- Links the front and rear cranks of a lifting deck so that they turn alike. One runs on each side of the robot.
- Pins: 12 mm shoulder screws with 10 mm shoulders, 350 mm apart. Their threaded ends sit in the crank levers.
- Bushes: pressed in, 14 mm outside and 9 mm long, of which 1 mm is a 20 mm flange that faces the lever. They need 0.5 mm of play on each side.
- Beside the lever's outer face there are 26 mm to the chassis, and the screw heads take 8 of them.
- Load: pull only, at most 1,500 N, if the whole cart bears on the front cranks.
- The pins swing through 60 mm at each lift. If the two links differ in length, the deck twists.
- Inside the base; damp. 400 a year.

The pull is small and the geometry matters more, so I choose a flat bar of mild steel, laser-cut from 8 mm sheet.

The thickness comes from the bush: 9 mm less its 1 mm flange is 8 mm of seat. With the flange that fills 9 mm of the 10 mm shoulder, which leaves 0.5 mm of play on each side.

The eyes are 28 mm round, which leaves 7 mm of steel beside the 14 mm bore. At 1,500 N that section, 14 × 8 = 112 mm², sees 13 MPa. Between the eyes the bar narrows to 18 mm, at 10 MPa, and 20 mm radii blend the two.

A laser-cut hole is too rough for a pressed bush. Both bores are reamed in a jig that sets the 350 mm, so every rod has the same length and the deck stays level. The rod is powder-coated with its bores plugged.

The model, in build123d:

```python
"""Tie rod."""

from build123d import *

SIDES = (1, -1)
PIN_BUSH = (12, 14, 9, 20, 1)
CRANK_Y = (155, 505)
EYE_D = 28
LINK_T = 8
TIE_W = 18


def grid(centre, apart):
    """The corners of a rectangle of holes; a side of 0 makes it a pair."""
    return sorted({(centre[0] + i * apart[0] / 2, centre[1] + j * apart[1] / 2) for i in SIDES for j in SIDES})


def holes(places, d, reach=6):
    """Holes that go reach to each side of their places."""
    with Locations(*places):
        Cylinder(d / 2, 2 * reach, mode=Mode.SUBTRACT)


length = CRANK_Y[1] - CRANK_Y[0]
with BuildPart() as tie:
    with BuildSketch() as flat:
        Rectangle(length, TIE_W)
        with Locations(*grid((0, 0), (length, 0))):
            Circle(EYE_D / 2)
        fillet([v for v in flat.vertices() if abs(abs(v.Y) - TIE_W / 2) < 0.01], 20)
    extrude(amount=LINK_T)
    holes(grid((0, 0), (length, 0)), PIN_BUSH[1], LINK_T + 1)

result = tie.part
```
